- Where it works: on both side faces of a carriage that travels along a turning screw on an outdoor winch. It keeps grit out of the bush behind it and grease in.
- Screw: nickel-plated steel, 21.7 mm outside, about 6 rpm, 408 mm of travel.
- Bush: 22 mm bore, 28 mm outside, flush with the carriage face. It lets the carriage shift 0.15 mm off the screw's axis, so the plate may touch the screw.
- Carriage: aluminium. From the screw's axis its flat face reaches 24 mm to the rear, where it is 48 mm high with 9 mm corner radii, and further in front. There is solid metal round the bush.
- The plate carries no load.
- 240 a year, replaceable with a hand tool.

Because the plate may rub on the screw, I make it of acetal: it slides on nickel-plated steel without scoring it and doesn't mind water or grease. It is a flat part, laser-cut from 3 mm sheet.

The bore is 22 mm, the same as the bush, which leaves 0.15 mm round the screw. That stops coarse grit, though the screw's grooves still pass under it. A tighter bore would carry the carriage in place of the bush. So would a plate set off centre, and its screw holes let each half shift 0.25 mm: with the screws still loose, hold the halves together, rock the carriage on the screw to push them clear, then tighten the screws. Held together they close the joint between them; left apart, it could stand open 0.5 mm.

The outline of both halves together is 42 × 42 mm with 6 mm corners, which keeps an even 3 mm inside the carriage's rear edges. It covers the 28 mm bush all round. Four 4.5 mm holes on a 28 mm square take M4 screws, with over 3 mm of metal between their threads and the bush's seat.

The plate is made as two identical halves, which meet straight across the middle of the bore, parallel to an edge. The program draws one half; the 240 plates take 480 of them a year. A closed ring couldn't be replaced with a hand tool alone: with its four screws out it would still hang on the screw until one of the screw's bearings is taken off. Each half is free once its own two screws are out. The joint is fitted level, so that it doesn't face upward; one half then lifts off the screw and the other drops away.

The part in CadQuery (millimetres):

```python
"""One half of the wiper plate; the other half is the same, turned round."""

import cadquery as cq

SIDES = (-1, 1)


def corners(length, width, about=(0, 0)):
    return [(about[0] + i * length / 2, about[1] + j * width / 2) for i in SIDES for j in SIDES]


SCREW_BUSH_BORE = 22
WIPER_SIDE, WIPER_THICK, WIPER_SCREWS = 42, 3, corners(28, 28)

plate = (
    cq.Workplane("XY")
    .rect(WIPER_SIDE, WIPER_SIDE)
    .extrude(WIPER_THICK)
    .edges("|Z")
    .fillet(6)
    .faces(">Z")
    .workplane(origin=(0, 0, WIPER_THICK))
    .hole(SCREW_BUSH_BORE)
    .pushPoints(WIPER_SCREWS)
    .hole(4.5)
)

other_half = (
    cq.Workplane("XY")
    .center(0, -WIPER_SIDE / 2)
    .rect(2 * WIPER_SIDE, WIPER_SIDE)
    .extrude(WIPER_THICK)
)

result = plate.cut(other_half)  # leaves one half, which comes off the screw sideways
```
